Design the crash element that stops a robot's column at the end of its swing. Two are used per robot, 800 a year, and each is thrown away after a full-speed hit.

It mounts on a flat, upright iron face with one blind hole, 8 mm across and 8 mm deep. Measured from that hole's centre, there is 16 mm of room toward the column's axis, 18 mm outward, 16 mm upward and 14.5 mm downward, where an iron ledge stands out from the foot of the face. The column's flat aluminium dog arrives square to the face. It covers 14 mm to every side of the hole. At the last permitted working position the dog is still 31 mm from the iron face and must not touch the buffer.

One hit brings 246 J. A fitter should be able to change the buffer by hand, with the cover off. Some oil mist and dust get in.

246 J in so little room is too much for an elastomer. At 13 J/cm³, squeezed to a third of its height, TPU would need a cored block of 28 x 28 x 28 mm, which holds about 19.5 cm³. TPU keeps its volume, so at 9.3 mm the block spreads over about 2090 mm², a square of 46 mm. That takes 23 mm to each side of the hole, where only 14.5 to 18 mm is free, and it jams against the column and the cover before it has taken 246 J.

Soft metal takes far more in the same room, and one hit is all that is asked of it. I take a ring of annealed aluminium 6061, 16 mm across with a 9 mm bore. It is 28 mm high and stays 3 mm clear of the dog in normal work. A slow bump shortens it too, so it is also renewed when it measures less than 27 mm.

The wall has a section of 137 mm² and 26 mm of free height, 3.57 cm³. Annealed 6061 flows at about 205 x strain^0.2 MPa, with the strain logarithmic. Crushed from 26 to 16.3 mm, a strain of 0.47, it takes 205 x 0.47^1.2 / 1.2 = 69 J/cm³, which makes 246 J. The force then reaches about 39 kN, and the post and the dog are laid out for 41 kN. At 41 kN the ring has taken about 270 J, still a thin margin.

The ring swells to about 20 mm across. Its wall may fold outward instead, to about 13.5 mm from the hole's centre, which still fits. A fold lowers the force and lengthens the travel, so a few rings must first be crushed in a press, to show that they take 246 J below 41 kN.

Turning suits 800 a year. The ring is cut from 16 mm bar in the hard T6 state, which machines cleanly, and is then annealed: 2 to 3 hours at 415 °C, cooled by no more than 30 °C an hour down to 260 °C. Left hard, it would push with about 60 kN, so each batch is checked for hardness: about 30 HB, against 95 HB before.

A peg, 7.8 mm across and 7 mm long, goes into the 8 mm hole. An NBR O-ring 5 x 1.8 in its groove stands out to 8.6 mm and grips, so the buffer is pushed in and drawn out by hand. The bore is wider than the hole and ends 2 mm above the iron face, so the wall stands on iron all round and the peg carries none of the blow. No screw or insert is left to be driven into the dog.

The part in OpenSCAD (millimetres):

```openscad
// A1 buffer, for the column's swing. The origin is the hole's centre on the iron face; Z points from that face to the dog, so it lies level in the robot.

$fn = 96;

// Aluminium 6061, turned in T6 and then annealed: left hard, it would overload the stop
A1_BUFFER_D = 16;
A1_BUFFER_HEIGHT = 28;
BUFFER_BORE = 9;  // wider than the hole in the iron, so the peg carries none of the blow
BUFFER_FLOOR = 2;
BUFFER_PEG = 7.8;
PEG_LENGTH = 7;
GROOVE_D = 5;  // for an O-ring 5x1.8, which grips the hole
GROOVE_START = -5.2;
GROOVE_END = -2.8;
edge = 0.3;  // chamfer on each free corner

// Revolves (diameter, height) points about Z.
module turned(profile) {
    rotate_extrude()
        polygon([for (p = profile) [p[0] / 2, p[1]]]);
}

turned([
    [0, -PEG_LENGTH],

    // peg, below the groove
    [BUFFER_PEG - 2 * edge, -PEG_LENGTH],
    [BUFFER_PEG, -PEG_LENGTH + edge],
    [BUFFER_PEG, GROOVE_START - edge],
    [BUFFER_PEG - 2 * edge, GROOVE_START],

    // groove
    [GROOVE_D, GROOVE_START],
    [GROOVE_D, GROOVE_END],

    // peg, up to the iron face
    [BUFFER_PEG - 2 * edge, GROOVE_END],
    [BUFFER_PEG, GROOVE_END + edge],
    [BUFFER_PEG, 0],

    // body
    [A1_BUFFER_D - 2 * edge, 0],
    [A1_BUFFER_D, edge],
    [A1_BUFFER_D, A1_BUFFER_HEIGHT - edge],
    [A1_BUFFER_D - 2 * edge, A1_BUFFER_HEIGHT],

    // bore
    [BUFFER_BORE, A1_BUFFER_HEIGHT],
    [BUFFER_BORE, BUFFER_FLOOR],
    [0, BUFFER_FLOOR]
]);
```
